- Covers one end of a wound stator, so that eight coils can be wound over the iron. One shape must serve both ends.
- Datum: stack face z = 0, motor axis; each pole points along its own x.
- Necks are 8 mm wide. Film 0.25 mm thick lines the slots and stands up 2 mm beside each neck. The slot backs are flats 37.8 mm from the axis, meeting midway between poles.
- Coils of 1.05 mm wire lie from 30 to 37.6 mm out and up to z = 8.5. Their ends must stand upright at (29.5, -4.8) and (38.1, 9.1).
- A 1.2 mm circuit board rests at z = 10.5, with 1.8 mm holes at radius 39.5 mm, at 22.5°, 157.5° and 247.5°.
- Four 1.5 mm leads cross the rim at 90°.
- Housing: octagon 40.1 mm from the axis, 13.2 mm deep; a boss up to 55 mm across inside. At one end a rubber grommet at 90° lets the leads out, centred at z = 5.5; its lip stands in to 39.2 mm from the axis, up to z = 5.
- Copper near 120 °C.
- 40,000 a year.

The winder pulls wire hard over this part, and later it runs hot, so I use glass-filled nylon, moulded in one piece. The mould parts under the wall, with feet and dowels in one half.

Each pole gets a hollow foot, 7.7 mm wide, that stands between the films and lifts the cover to 2.2 mm, clear of their edges. The cover is 8.5 mm wide, flush with the film, and has 0.9 mm edges to spare the enamel. A fence 14 mm wide holds the coil on the inside, and an octagonal wall 1.5 mm thick on the outside. The wall rises to 10.5 mm, 2 mm above the copper, and carries the board.

Eight 1.8 mm dowels reach 4 mm into the slots' back corners, with about 0.16 mm of play beside the film. Slots, 1 mm wide at their foot, pinch the 1.05 mm wire ends upright. Three posts, 2.4 mm high, guide the board on before the wires enter it. A gap in the wall lets the leads out.

The model, in CadQuery:

```python
"""End insulator. Stands on the pole necks with z = 0, between the liners' cuffs: a cover and a fence for each pole, and a wall round all.
The winding needle lays each coil's start in a slot of the fence, and its finish in a slot of the wall."""

import cadquery as cq
from math import cos, radians, sin, tan

LEAD_IN = 0.5
EDGE = 0.3
POLES = 8
NECK_W = 8
WIRE_D = 1.05
WIRE_PITCH, LAYERS, ROWS, OUTER_ROW = 1.07, 5, 6, 37
JOG = 1.1  # each coil end steps aside into its slot
LINER_T = 0.25
INNER_ROW = OUTER_ROW - ROWS * WIRE_PITCH
FOOT_H, FOOT_PLAY, FOOT_WALL, COVER_T, COVER_R, MOULD_DRAFT = 2.2, 0.15, 1.4, 3.2, 0.9, 0.6  # feet lift it over the cuffs
WALL_IN, WALL_T, WALL_H, WALL_R, FENCE_OUT, FENCE_W = 37.6, 1.5, 10.5, 2, 30, 14
RIB_AT, RIB_T, DOWEL_D, DOWEL_L = 39.5, 2, 1.8, 4  # a rib in each corner, with a dowel that goes into the slot's corner
POST_D = 1.6
POST_H = 2.4
POST_ANGLES = (22.5, 157.5, 247.5)
TAIL_SLOT_W, TAIL_SLOT_AT, LEAD_NOTCH, LEAD_NOTCH_AT = 1, 5.5, (-3.5, 11.5), 3.8
COVER_W = NECK_W + 2 * LINER_T


def polar(r, angle):
    return r * cos(radians(angle)), r * sin(radians(angle))


def drafted(outline, origin, height, taper=MOULD_DRAFT):
    """A solid with drafted sides, from origin up (or down) by height. outline(d) is the sketch with its sides moved in by d."""
    lean = abs(height) * tan(radians(taper))
    end = outline(lean).moved(cq.Location((0, 0, height)))
    return cq.Workplane("XY", origin=origin).placeSketch(outline(0), end).loft()


def ring(profile):
    """A solid of revolution about z through (r, z)."""
    return cq.Workplane("XZ").polyline(profile).close().revolve(360, (0, 0, 0), (0, 1, 0))


def rounded_rect(length, width, radius):
    return cq.Sketch().rect(length, width).vertices().fillet(radius)


def octagon(apothem, radius):
    half = 180 / POLES
    return cq.Sketch().regularPolygon(apothem / cos(radians(half)), POLES, half).vertices().fillet(radius)


POSTS = [polar(RIB_AT, angle) for angle in POST_ANGLES]

# where the coil's start and finish stand, as (x, y) for the pole on +x
coil_side = COVER_W / 2 + WIRE_D / 2
COIL_TIPS = [(INNER_ROW - JOG, coil_side), (OUTER_ROW + JOG, -coil_side - (LAYERS - 1) * WIRE_PITCH)]

fence_in, wall_out, height = FENCE_OUT - WALL_T, WALL_IN + WALL_T, WALL_H - FOOT_H
middle, foot_l, foot_w = (fence_in + wall_out) / 2, wall_out - fence_in, NECK_W - 2 * FOOT_PLAY

foot = drafted(lambda d: cq.Sketch().rect(foot_l - 2 * d, foot_w - 2 * d), (middle, 0, FOOT_H), -FOOT_H)
cover_profile = (
    cq.Sketch()
    .polygon([
        (COVER_W / 2, FOOT_H),
        (COVER_W / 2 - 0.02, COVER_T),
        (-COVER_W / 2 + 0.02, COVER_T),
        (-COVER_W / 2, FOOT_H),
        (COVER_W / 2, FOOT_H),
    ])
    .vertices(">Y")
    .fillet(COVER_R)
)
cover = cq.Workplane("YZ", origin=(FENCE_OUT - 0.5, 0, 0)).placeSketch(cover_profile).extrude(WALL_IN - FENCE_OUT + 1)
fence = drafted(lambda d: rounded_rect(WALL_T - 2 * d, FENCE_W - 2 * d, 0.5 - d), (FENCE_OUT - WALL_T / 2, 0, FOOT_H), height)
hollow = drafted(  # the foot is hollow
    lambda d: rounded_rect(foot_l - 2 * FOOT_WALL - 2 * d, foot_w - 2 * FOOT_WALL - 2 * d, 0.5 - d),
    (middle, 0, 0),
    COVER_T - FOOT_WALL,
)
saddle = foot.union(cover).union(fence).cut(hollow)

rib = drafted(lambda d: cq.Sketch().slot(RIB_T / 2, RIB_T - 2 * d), (RIB_AT + RIB_T / 4, 0, FOOT_H), height)
lean = (FOOT_H + DOWEL_L) * tan(radians(MOULD_DRAFT))
dowel = ring([(0, FOOT_H), (DOWEL_D / 2, FOOT_H), (DOWEL_D / 2 - lean, 1 - DOWEL_L), (DOWEL_D / 2 - LEAD_IN, -DOWEL_L), (0, -DOWEL_L)])
corner = rib.union(dowel.translate((RIB_AT, 0, 0)))

insulator = drafted(lambda d: octagon(wall_out - d, WALL_R - d), (0, 0, FOOT_H), height)
insulator = insulator.cut(drafted(lambda d: octagon(WALL_IN - d, WALL_R - d), (0, 0, FOOT_H), height, -MOULD_DRAFT))

# way out for the leads
left, right = LEAD_NOTCH
notch = (
    cq.Workplane("XZ", origin=(0, WALL_IN - 1, 0))
    .polyline([(left, LEAD_NOTCH_AT), (right, LEAD_NOTCH_AT), (right + LEAD_IN, WALL_H), (left - LEAD_IN, WALL_H)])
    .close()
    .extrude(-4)
)
insulator = insulator.cut(notch)

for k in range(POLES):
    angle = 360 * k / POLES
    insulator = insulator.union(saddle.rotate((0, 0, 0), (0, 0, 1), angle))
    insulator = insulator.union(corner.rotate((0, 0, 0), (0, 0, 1), angle + 180 / POLES))

slot = drafted(
    lambda d: cq.Sketch().rect(2 * WALL_T - 2 * d, TAIL_SLOT_W - 2 * d),
    (0, 0, TAIL_SLOT_AT),
    WALL_H - TAIL_SLOT_AT,
    -MOULD_DRAFT,
)
for x, y in COIL_TIPS:
    tail_slot = slot.translate((x, -y, 0))  # the rear insulator is turned over
    for k in range(POLES):
        insulator = insulator.cut(tail_slot.rotate((0, 0, 0), (0, 0, 1), 360 * k / POLES))

# three posts key the ring board
post = ring([(0, 0), (POST_D / 2, 0), (POST_D / 2 - 0.03, POST_H - LEAD_IN), (POST_D / 2 - EDGE, POST_H), (0, POST_H)])
for x, y in POSTS:
    insulator = insulator.union(post.translate((x, y, WALL_H)))

result = insulator
```
